The body of a drone's cargo box is a folded polypropylene trough with 1 mm walls, open at both ends, and this piece closes one end. Inside, the trough is 263.4 mm wide and 201.2 mm high, up to rims that fold inward along its sides; its floor has two notches at the end, 45 mm wide and 4 mm deep, centred 63 mm either side of the middle. The lid tucks a tab into this piece, 50 mm wide and 0.8 mm thick, at 171.4 to 172.2 mm above the floor. A floor grid begins 20.5 mm in from the end, 4 kg of cargo may slide against the panel, and the box is handled daily in wet weather. The yearly need is 200.

Polypropylene welds to polypropylene, so the panel is the same plastic: 0.8 mm sheet, laser-cut and folded hot. No tool is needed for 200 a year.

A bare edge would give almost no weld, so flaps run inward on all four sides. They end 20 mm from the outer face, just short of the floor grid, and lie flat on the trough's walls, floor and rims for welding. They also stiffen the thin panel against the cargo.

Along the bottom the flap is split in three, and between the parts two tongues stay flat. They are 44 mm wide and pass through the floor's notches, so they set the panel sideways to within 0.5 mm while it is welded. They stand out 4 mm under the trough, and their corners are cut off there so that they don't catch. The cuts don't lead the panel in: it slides in from the end, and they lie wholly below the floor.

The lid's slot is 52 x 2.4 mm. As drawn, its upper edge lies only 0.05 mm above the tab, which leaves the lid almost no rattle upward; the free room is below. Hot folds vary by a few tenths of a millimetre, so some lids will have that much play, and others will sit under a slight spring.

CAD program (CadQuery, mm):

```python
"""Box end. z = 0 is its outer face, and z points into the box; y points up from mid-height, 100.6 mm above the trough's floor."""

import math
import cadquery as cq


def sin(a):
    return math.sin(math.radians(a))


def cos(a):
    return math.cos(math.radians(a))


BOX_W = 268
BOX_Z = 46
BOX_TOP = 250
WRAP_T, BOARD_T, LID_H, LID_PLAY, FLAP = 1, 0.8, 30, 0.5, 20
FOOT_TABS = (-63, 63)
FOOT_TAB_W = 44
FOOT_TAB_H = 4
WRAP_W = BOX_W - 2 * (BOARD_T + LID_PLAY)
WRAP_TOP = BOX_TOP - BOARD_T
TUCK_W = 50
TUCK_SLOT = 2.4


def flange(length, width, t, plane):
    """A quarter bend of radius t and a straight leg. The plane's origin is on the outer face where the bend starts; its x leads into the bend, its y inward."""
    return (
        cq.Workplane(plane)
        .moveTo(0, 0)
        .threePointArc((2 * t * sin(45), 2 * t * (1 - cos(45))), (2 * t, 2 * t))
        .lineTo(2 * t, length)
        .lineTo(t, length)
        .lineTo(t, 2 * t)
        .threePointArc((t * sin(45), t * (2 - cos(45))), (0, t))
        .close()
        .extrude(width / 2, both=True)
    )


def edge_plane(x, y, angle):
    return cq.Plane(origin=(x, y, 0), xDir=(cos(angle), sin(angle), 0), normal=(sin(angle), -cos(angle), 0))


WRAP_H = WRAP_TOP - BOX_Z
END_W, END_H = WRAP_W - 2 * WRAP_T, WRAP_H - 2 * WRAP_T
END_FLAPS = [(-108, 40), (0, 76), (108, 40)]  # middle and width of the flaps between and beside the tongues


def tuck_slot():
    return (
        cq.Workplane("XY")
        .center(0, END_H / 2 + WRAP_T - LID_H - TUCK_SLOT / 2 + 0.05)
        .rect(TUCK_W + 2, TUCK_SLOT)
        .extrude(BOARD_T)
        .edges("|Z")
        .fillet(0.7)
    )


def end_tongues():
    low, tip = -END_H / 2 + 2 * BOARD_T, -END_H / 2 - WRAP_T - FOOT_TAB_H
    half = FOOT_TAB_W / 2
    return [[(x - half, low), (x - half, tip + FOOT_TAB_H), (x - half + 10, tip), (x + half - 10, tip), (x + half, tip + FOOT_TAB_H), (x + half, low)] for x in FOOT_TABS]


x, y = END_W / 2 - 2 * BOARD_T, END_H / 2 - 2 * BOARD_T
end = cq.Workplane("XY").rect(2 * x, 2 * y).extrude(BOARD_T)
for tongue in end_tongues():
    end = end.union(cq.Workplane("XY").polyline(tongue).close().extrude(BOARD_T))
end = end.cut(tuck_slot())
for a in (0, 180):
    end = end.union(flange(FLAP, 2 * y - 2, BOARD_T, edge_plane(x * cos(a), 0, a)))
end = end.union(flange(FLAP, 2 * x - 2, BOARD_T, edge_plane(0, y, 90)))
for middle, width in END_FLAPS:
    end = end.union(flange(FLAP, width, BOARD_T, edge_plane(middle, -y, 270)))

result = end
```
